A gas-loaded hydraulic cylinder helps a robot's shoulder to lift. This part closes the cylinder's rod end, guides the rod and links the oil to two accumulators. Datum: the barrel's end face on the rod axis, z outward.

- Barrel: bore 102 mm, outside 152.4 mm, eight M10 threads 28 mm deep on a 132 mm circle, the first at 0°.
- Rod: 50.8 mm, with a bush 57 × 30 mm, a seal 63.5 × 12 mm and a wiper 60.3 × 7 mm.
- Accumulators: 140 mm in diameter, lying beside the barrel 155 mm from the axis at +30° and -30°, with M27x2 studs 16 mm long.
- A relief valve, a filling valve and a gauge, each with an M16x1.5 stud 12 mm long.
- Pressure up to 280 bar, pulsing with every move.
- Outdoor dirt and hosing.
- 300 a year.

Pipes between cylinder and accumulators would be the first thing to be knocked off, so all the oil ways are drilled in one block. It is milled from S355, 55 mm thick, with a round middle and a lobe over each accumulator.

From the spigot's end two 12 mm holes lead up to cross passages at z = 40, which run out to the accumulators. The filling valve and the gauge screw into the passages' outer mouths, so no blanking plugs are needed. The relief valve taps one passage from below.

Bush, seal and wiper follow each other outward, so the bush runs in oil. The barrel's O-ring lies in the screwed face, where the screws keep the joint shut. Pressure acts inside 114 mm: 28 MPa × 8180 mm² = 229 kN, or 29 kN for each of the eight M10 screws, which class 12.9 carries. A 12 mm spigot centres the head in the barrel.

The model, in FreeCAD:

```python
"""Balancer head."""

import math
import FreeCAD as App
import Part
from FreeCAD import Vector

PZ = Vector(0, 0, 1)
PILOT_PLAY = 0.06
CLEARANCE = {3: 3.4, 4: 4.5, 5: 5.5, 6: 6.6, 8: 9, 10: 11, 12: 13.5, 16: 17.5, 20: 22, 24: 26}
PITCH = {3: 0.5, 4: 0.7, 5: 0.8, 6: 1, 8: 1.25, 10: 1.5, 12: 1.75, 16: 2, 20: 2.5, 24: 3, 27: 2, 32: 1.5, 36: 2}
PORT = 16
PORT_PITCH = 1.5
HEAD_THICKNESS = 55
SPIGOT = 12
BARREL_D = 152.4
BARREL_BORE = 102
BARREL_PCD = 132
ROD_D = 50.8
ACCUMULATOR_R = 155
ACCUMULATOR_ANGLE = 30


def polar(radius, angle):
    return radius * math.cos(math.radians(angle)), radius * math.sin(math.radians(angle))


def circle_of(pcd, count, start=0):
    return [polar(pcd / 2, start + 360 * k / count) for k in range(count)]


def post(d, z0, z1):
    return Part.makeCylinder(d / 2, z1 - z0, Vector(0, 0, z0))


def hull(circles):
    """The outline of a band drawn round circles (u, v, radius), which are listed counter-clockwise."""
    leaves = [math.atan2(b[1] - a[1], b[0] - a[0]) - math.acos((a[2] - b[2]) / math.dist(a[:2], b[:2])) for a, b in zip(circles, circles[1:] + circles[:1])]

    def rim(c, angle):
        return Vector(c[0] + c[2] * math.cos(angle), c[1] + c[2] * math.sin(angle), 0)

    edges = []
    for k, circle in enumerate(circles):
        wrap = (leaves[k] - leaves[k - 1]) % math.tau
        edges.append(Part.Arc(*(rim(circle, leaves[k - 1] + wrap * f) for f in (0, 0.5, 1))).toShape())
        edges.append(Part.LineSegment(rim(circle, leaves[k]), rim(circles[(k + 1) % len(circles)], leaves[k])).toShape())
    return Part.Face(Part.Wire(edges))


def drilled(points, d, depth, into=PZ):
    return [Part.makeCylinder(d / 2, depth, Vector(*p), into) for p in points]


def tapped(points, size, depth, pitch=None, into=PZ):
    pitch = pitch or PITCH[size]
    core = round(size - pitch + 0.01, 1)
    return drilled(points, core, depth + 3 * pitch, into) + drilled(points, size, depth, into)


def port(at, depth, into=PZ):
    return tapped([at], PORT, depth, PORT_PITCH, into)


BARREL_SCREWS = circle_of(BARREL_PCD, 8)
ACCUMULATORS = [polar(ACCUMULATOR_R, side * ACCUMULATOR_ANGLE) for side in (-1, 1)]
HEAD_LOBE, PASSAGE_R, PASSAGE_Z, PORT_FLAT, PORT_STUD = 30, 42, 40, 3, 12
VESSEL_PORT, VESSEL_STUD = 27, 16  # the accumulators' ports are M27x2, the others M16x1.5, all to ISO 9974-1
ROD_BUSH, ROD_SEAL, ROD_WIPER, ROD_LAND = (57, -SPIGOT, 18), (63.5, 23, 35), (60.3, 48, HEAD_THICKNESS), ROD_D + 0.15
FACE_GROOVE, RELIEF_AT = (106, 114, 2.3), polar(105, -ACCUMULATOR_ANGLE)  # the O-ring lies in the screwed face, where no gap opens
HEAD_OUTLINE = [(0, 0, BARREL_D / 2 + 1), *[(*at, HEAD_LOBE) for at in ACCUMULATORS]]
MOUTH_R = ACCUMULATOR_R + HEAD_LOBE - PORT_FLAT


def head_features():
    """Rod guide, and the oil's way from the barrel to both accumulators and the relief valve."""
    bush_d, bush_z0, bush_z1 = ROD_BUSH
    wiper_d, wiper_z0, wiper_z1 = ROD_WIPER
    features = [
        post(ROD_LAND, -SPIGOT, HEAD_THICKNESS),
        post(bush_d, bush_z0, bush_z1),
        Part.makeCone(bush_d / 2 + 1, bush_d / 2, 1, Vector(0, 0, bush_z0)),
        post(wiper_d, wiper_z0, wiper_z1),
        Part.makeCone(wiper_d / 2, wiper_d / 2 + 1, 1, Vector(0, 0, wiper_z1 - 1)),
        *drilled(BARREL_SCREWS, CLEARANCE[10], HEAD_THICKNESS + 1),
        *tapped(ACCUMULATORS, VESSEL_PORT, VESSEL_STUD + 4),
        *drilled(ACCUMULATORS, 12, PASSAGE_Z),
        *port(RELIEF_AT, PORT_STUD + 3),
        *drilled([RELIEF_AT], 8, PASSAGE_Z),
    ]
    for side in (-1, 1):
        angle = side * ACCUMULATOR_ANGLE
        features += drilled([(*polar(PASSAGE_R, angle), -SPIGOT)], 12, SPIGOT + PASSAGE_Z + 6)
        mouth = (*polar(MOUTH_R, angle), PASSAGE_Z)
        inward = Vector(*polar(-1, angle), 0)
        features += drilled([mouth], 11, MOUTH_R - PASSAGE_R, inward)
        features += port(mouth, PORT_STUD + 3, inward)
    return features


head = hull(HEAD_OUTLINE).extrude(Vector(0, 0, HEAD_THICKNESS))
for side in (-1, 1):  # flats for the ports' seals
    flat = Part.makeBox(PORT_FLAT + 1, HEAD_LOBE, 2 * HEAD_THICKNESS, Vector(MOUTH_R, -HEAD_LOBE / 2, PASSAGE_Z - HEAD_THICKNESS))
    head = head.cut(flat.rotated(Vector(0, 0, 0), PZ, side * ACCUMULATOR_ANGLE))
head = head.fuse(post(BARREL_BORE - PILOT_PLAY, -SPIGOT, 0)).removeSplitter()
head = head.cut(post(FACE_GROOVE[1], 0, FACE_GROOVE[2]).cut(post(FACE_GROOVE[0], 0, FACE_GROOVE[2])))
head = head.cut(post(*ROD_SEAL))
for feature in head_features():
    head = head.cut(feature)

result = head.removeSplitter()
Part.show(result)
```
